A small gearbox on a toy rover needs its lid, which is also the outer bearing of the output shaft. Datum: the rover's middle axle, on the lid's inner face; x to the tail, y up, z outward, in mm.

The shaft's 2.2 collar turns at (25, 3.17), from z −0.2 to 1.8, at 660 rpm, with up to 3.5 N sideways at stall. Its pinion starts at z 1.8. The case below has three round humps to close: radius 10.3 at the shaft, 8.2 at (14.89, 0) and 4.4 at (20.61, −5.73).

A 1 mm steel dowel, which carries a gear, stands 0.55 proud of the case at (14.89, 0) and must not work out. A 1.2 peg stands 0.95 proud at (36, 1.2). Screws of 1.4 go in at (4.9, 4.1) and (37.2, −2.5). Toothed wheel rims pass at z 1.8. The gears are module 0.4 and finer, so shaft position matters. Yearly need: 100,000.

The lid must put a bearing exactly where fine gears want it. Screw holes can't do that: at 1.6 mm they leave 0.1 mm all round each screw. So the dowel enters a 1.02 mm hole and the peg a 1.24 mm hole, and the screws only clamp.

I mould it in nylon, which serves as the bearing without a bush. The plate is 0.65 mm thick and follows the three humps, with short tongues out to the screws.

At the shaft a boss rises to z 1.6, which leaves 0.2 mm to the pinion. Its 2.3 mm bore gives the collar 0.1 mm of play. The load is light: 3.5 N / (2.2 x 1.6 mm) = 1.0 MPa.

A closed cap over the dowel's hole keeps the dowel from creeping out. It ends at z 1.3, clear of the passing wheels.

The part in FreeCAD (millimetres):

```python
"""Left gear cover."""

from math import atan2, cos, degrees, hypot, radians, sin, sqrt

import FreeCAD as App
import Part
from FreeCAD import Vector

SKIN = 0.65  # nylon walls of the rover
SMALL_CLEAR = 1.6
WHEELBASE = 50
WHEEL_X = 43.3
RUN_PLAY = 0.1
END_PLAY = 0.2
RING_GEAR = (0.7, 58, -0.2, 1)
WHEEL_PINION = (0.7, 14, 0.2, 1)
OUTPUT_GEAR, CLUSTER_PINION = (0.4, 44, -0.35, 1.1), (0.4, 9, 0.35, 0.9)
CLUSTER_GEAR, MOTOR_PINION = (0.3, 45, -0.35, 1.1), (0.3, 9, 0.35, 0.9)
COLLAR_D = 2.2
DOWEL_D = 1


def centres(a, b):
    return a[0] * (a[1] + b[1]) / 2


def polar(r, angle, about=(0, 0)):
    return about[0] + r * cos(radians(angle)), about[1] + r * sin(radians(angle))


RAIL_X = 37
RAIL_DEPTH = 4.5
PINION_RISE = sqrt(centres(RING_GEAR, WHEEL_PINION) ** 2 - (WHEELBASE / 2) ** 2)
OUTPUT_AT = (WHEELBASE / 2, PINION_RISE)
CLUSTER_AT = (OUTPUT_AT[0] - sqrt(centres(OUTPUT_GEAR, CLUSTER_PINION) ** 2 - PINION_RISE**2), 0)
MOTOR_AT = polar(centres(CLUSTER_GEAR, MOTOR_PINION), -45, CLUSTER_AT)
GEAR_CASE = [(OUTPUT_AT, 10.3), (CLUSTER_AT, 8.2), (MOTOR_AT, 4.4)]  # centre and outside radius of each hump
WHEEL_FACE = WHEEL_X - RAIL_X
SHARED_SCREW = (4.9, 4.1)
COVER_SCREW = (37.2, -2.5)
COVER_PEG = (36, 1.2)
COVER_PEG_D = 1.2


def rod(at, d, z0, z1):
    return Part.makeCylinder(d / 2, z1 - z0, Vector(at[0], at[1], z0))


def seat(at, d, mouth, floor, lead=0.25):
    """A plain bore with a lead-in at its mouth."""
    lead_in = Part.makeCone(d / 2 + lead, d / 2, lead, Vector(at[0], at[1], mouth))
    return lead_in.fuse(rod(at, d, mouth + lead, floor))


def web(start, end, width):
    """A straight strip of the plate between two centres."""
    dx, dy = end[0] - start[0], end[1] - start[1]
    strip = Part.makeBox(hypot(dx, dy), width, SKIN, Vector(0, -width / 2, 0))
    strip.Placement = App.Placement(
        Vector(start[0], start[1], 0), App.Rotation(Vector(0, 0, 1), degrees(atan2(dy, dx)))
    ).multiply(strip.Placement)
    return strip


def make_left_gear_cover():
    """Located by the dowel and a peg, so that its bearing keeps the gears' centres."""
    solids = []
    for at, r in GEAR_CASE + [(SHARED_SCREW, 1.9), (COVER_SCREW, 1.9), (COVER_PEG, 2.2)]:
        solids.append(rod(at, 2 * r, 0, SKIN))
    for screw, hump in ((SHARED_SCREW, CLUSTER_AT), (COVER_SCREW, OUTPUT_AT)):
        solids.append(web(screw, hump, 3.6))
    cover = solids[0].multiFuse(solids[1:]).removeSplitter()

    cover = cover.fuse(rod(OUTPUT_AT, COLLAR_D + RUN_PLAY + 2 * SKIN, SKIN, WHEEL_FACE - RAIL_DEPTH - END_PLAY))
    cover = cover.cut(seat(OUTPUT_AT, COLLAR_D + RUN_PLAY, 0, 2, 0.15))

    # the dowel is shut in between this cap and the chassis
    cover = cover.fuse(rod(CLUSTER_AT, DOWEL_D + 2 * SKIN + 0.1, SKIN, 2 * SKIN))
    cover = cover.cut(seat(CLUSTER_AT, DOWEL_D + 0.02, 0, SKIN, 0.15))

    cover = cover.cut(rod(COVER_PEG, COVER_PEG_D + 0.04, 0, SKIN))
    for at in (SHARED_SCREW, COVER_SCREW):
        cover = cover.cut(rod(at, SMALL_CLEAR, 0, SKIN))
    return cover.removeSplitter()


result = make_left_gear_cover()
Part.show(result)
```
